Please design the tie between the left and right sides of a toy robot's chassis. The two ABS rails stand with their inner faces 38.0 mm apart. On each side the tie passes through a 3.0 mm hole in the rail, 2.0 mm thick, and then through a 3.0 mm hole in a leg, 3.2 mm thick. That hole opens into a recess 5.1 mm across and 1.3 mm deep in the leg's outer face, with a 0.4 mm chamfer at its mouth. Nothing may stand out of the recess. A gear turns beside the tie, and its teeth come to 3.8 mm from the tie's axis, between 6.8 and 9.3 mm inward of the left rail. A child pushes rail and leg on by hand and must be able to pull them off at roughly 20 N. We need 200,000 a year.

The tie has to space the rails and also hold rails and legs on, so it is one rod with a snap at each end.

- **Material:** acetal. Each prong is 1 mm thick and bends 0.3 mm over 3.8 mm, which strains it by 1.5 × 1 × 0.3 / 3.8² = 3%. That is much for ABS.
- **Rod:** 5.2 mm across, which leaves 1.2 mm to the gear's teeth. At each end it widens to 6.4 mm, a broader face against the rail, well outboard of the gear.
- **Pegs:** the 2.95 mm shank slips through the holes and only the prong ends, at 3.05 mm, are tight. The barbs catch on the chamfer and the tips stop 0.5 mm below the leg's face.
- **Moulding:** injection moulded lying, so barbs and slits need no slides. Five pockets from one side core the rod and leave a 1.6 mm wall.

CAD program (FreeCAD, mm):

```python
"""Cross rod."""

import math
import FreeCAD as App
import Part
from FreeCAD import Vector

HOLE = 3
SLIP = 0.05
BARB, BARB_W, TIP, SPLIT, PRONG = 0.3, 1.6, 1.2, 3.5, 1  # each pin ends in two barbed prongs
CATCH_CHAMFER = 0.4
PRONG_SPRUNG = 0.05
LEAD_IN = 0.4
SINK = 1.3
BOX_X = 19
RAIL_T = 2
LEG_X = BOX_X + RAIL_T
LEG_T = 4.5
ROD_D = 5.2


def oblong(x0, x1, z0, z1, corner, y):
    """A rectangular wire with round corners, square to y."""
    corners = []
    for x, z, start in (
        (x1 - corner, z0 + corner, -90),
        (x1 - corner, z1 - corner, 0),
        (x0 + corner, z1 - corner, 90),
        (x0 + corner, z0 + corner, 180),
    ):
        angles = [math.radians(start + turn) for turn in (0, 45, 90)]
        corners.append([Vector(x + corner * math.cos(a), y, z + corner * math.sin(a)) for a in angles])
    edges = []
    for points, following in zip(corners, corners[1:] + corners[:1]):
        edges.append(Part.Arc(*points).toShape())
        edges.append(Part.makeLine(points[2], following[0]))
    return Part.Wire(edges)


def turned(profile):
    """Revolves a (radius, z) profile about z."""
    points = [Vector(0, r, z) for r, z in profile]
    face = Part.Face(Part.makePolygon(points + points[:1]))
    return face.revolve(Vector(0, 0, 0), Vector(0, 0, 1), 360)


def ridge(profile):
    """Two opposite lands, toward +x and -x, from a (radius, z) profile."""
    return turned(profile).common(Part.makeBox(20, BARB_W, 200, Vector(-10, -BARB_W / 2, -100)))


def slit(hole, z0, z1, prong=PRONG):
    """The gap that parts a shank into two prongs; it runs through along y."""
    half = hole / 2 - prong
    return Part.Face(oblong(-half, half, z0, z1, 0.4, -hole)).extrude(Vector(0, 2 * hole, 0))


def barbed_end(hole, root, catch):
    """A collar and a barbed peg. The solid shank slips through its holes; only the ends of the prongs are tight.
    The split tip clicks in behind the end of a hole. Its ramp of 45 degrees takes up the tolerances,
    and lets go at a pull of about 20 N, so that a child can take rail and leg off again."""
    r, shank, land = hole / 2, (hole - SLIP) / 2, (hole + PRONG_SPRUNG) / 2
    end = turned([
        (0, root - 1.5), (ROD_D / 2 - 0.1, root - 1.5), (3.2, root - 0.9), (3.2, root),
        (shank, root), (shank, catch - 1.5), (land, catch - 1.1), (land, catch),
        (r, catch), (r, catch + TIP - LEAD_IN), (r - 0.3, catch + TIP), (0, catch + TIP),
    ])
    barbs = ridge([(x, catch + z) for x, z in ((PRONG / 4, 0), (r, 0), (r + BARB, BARB), (r + BARB, BARB + 0.15), (r - 0.2, TIP), (PRONG / 4, TIP))])
    return end.fuse(barbs).removeSplitter().cut(slit(hole, catch - SPLIT, catch + 2 * TIP))


def cored_rod(half, windows, d=ROD_D):
    """A round rod along z, cored from its hidden side, +y."""
    body = Part.makeCylinder(d / 2, 2 * half, Vector(0, 0, -half))
    pitch = (2 * half - 2) / windows
    for k in range(windows):
        z = 1 - half + pitch * k
        sections = []
        for y in (d / 2 + 1, 1.6 - d / 2):
            inset = (d / 2 - y) * math.tan(math.radians(1))  # the window narrows by 1 degree on its way in
            sections.append(oblong(-0.9 + inset, 0.9 - inset, z + 0.6 + inset, z + pitch - 0.6 - inset, 0.6 - inset, y))
        body = body.cut(Part.makeLoft(sections, True, True))
    return body


rod = cored_rod(BOX_X, 5)
end = barbed_end(HOLE, BOX_X, LEG_X + LEG_T - SINK - CATCH_CHAMFER)
other_end = end.mirror(Vector(0, 0, 0), Vector(0, 0, 1))

result = rod.multiFuse([end, other_end]).removeSplitter()
Part.show(result)
```
